Three cables, 8, 6 and 5 mm in diameter, run side by side over a flat steel shelf in a truck and then hang in a free loop to a motor that moves 50 mm up and down. The part must press all three onto the shelf so that the loop's movement never reaches the plugs behind it, without crushing the encoder cable; the shelf offers two M4 threads 64 mm apart. It sits in an open bay with dust and vibration, and 120 are made a year.

Three different diameters under one flat bar would leave the thinnest cable loose and crush the thickest. Each cable therefore has its own groove, as wide as the cable and 0.9 of its diameter deep: 7.2, 5.4 and 4.5 mm. With the block screwed down hard on the shelf, every cable is squeezed by a tenth, whatever the fitter's torque.

The block is 80 x 20 x 25 mm, sawn from 6061-T6 flat bar. The grooves are milled straight across its underside, and lands of 5 and 4.5 mm keep the cables apart. Two 4.5 mm holes, 64 mm apart, take M4 screws outside the cables, with more than 5 mm of metal between hole and groove.

Straight grooves open at both ends need only one set-up, which suits a batch of this size. Tumbling takes the sharp edges off where the cables leave the block.

The part in build123d (millimetres):

```python
"""Cable clamp."""

from build123d import *

CLEAR = {3: 3.4, 4: 4.5, 5: 5.5, 6: 6.6, 8: 9, 10: 11, 12: 13.5}  # ISO 273 medium
CLAMP_BLOCK = (80, 20, 25)
CLAMP_BLOCK_HOLES = 64
CLAMP_GROOVES = ((-20, 8), (-8, 6), (2, 5))  # place and width for the power, encoder and brake cables
CLAMP_SQUEEZE = 0.9  # a groove's depth, in diameters of its cable
UP = (0, 0, 1)
DOWN = (0, 0, -1)
LEFT = (1, 0, 0)
BACK = (0, 1, 0)
ON, UNDER = (Align.CENTER, Align.CENTER, Align.MIN), (Align.CENTER, Align.CENTER, Align.MAX)
BOTH = (1, -1)


def at(x, y, z, out=UP, along=None):
    """A place on a face, with its z pointing out of the face."""
    return Plane((x, y, z), x_dir=along or (BACK if out[0] else LEFT), z_dir=out).location


def through(d, depth):
    Cylinder(d / 2, depth, align=UNDER, mode=Mode.SUBTRACT)


CLAMP_BLOCK_BOLTS = [at(s * CLAMP_BLOCK_HOLES / 2, 0, 0, DOWN) for s in BOTH]

with BuildPart() as clamp:
    Box(*CLAMP_BLOCK, align=ON)
    for x, w in CLAMP_GROOVES:
        with Locations((x, 0, 0)):
            Box(w, CLAMP_BLOCK[1], CLAMP_SQUEEZE * w, align=ON, mode=Mode.SUBTRACT)
    with Locations(*CLAMP_BLOCK_BOLTS):
        through(CLEAR[4], CLAMP_BLOCK[2])

result = clamp.part
```
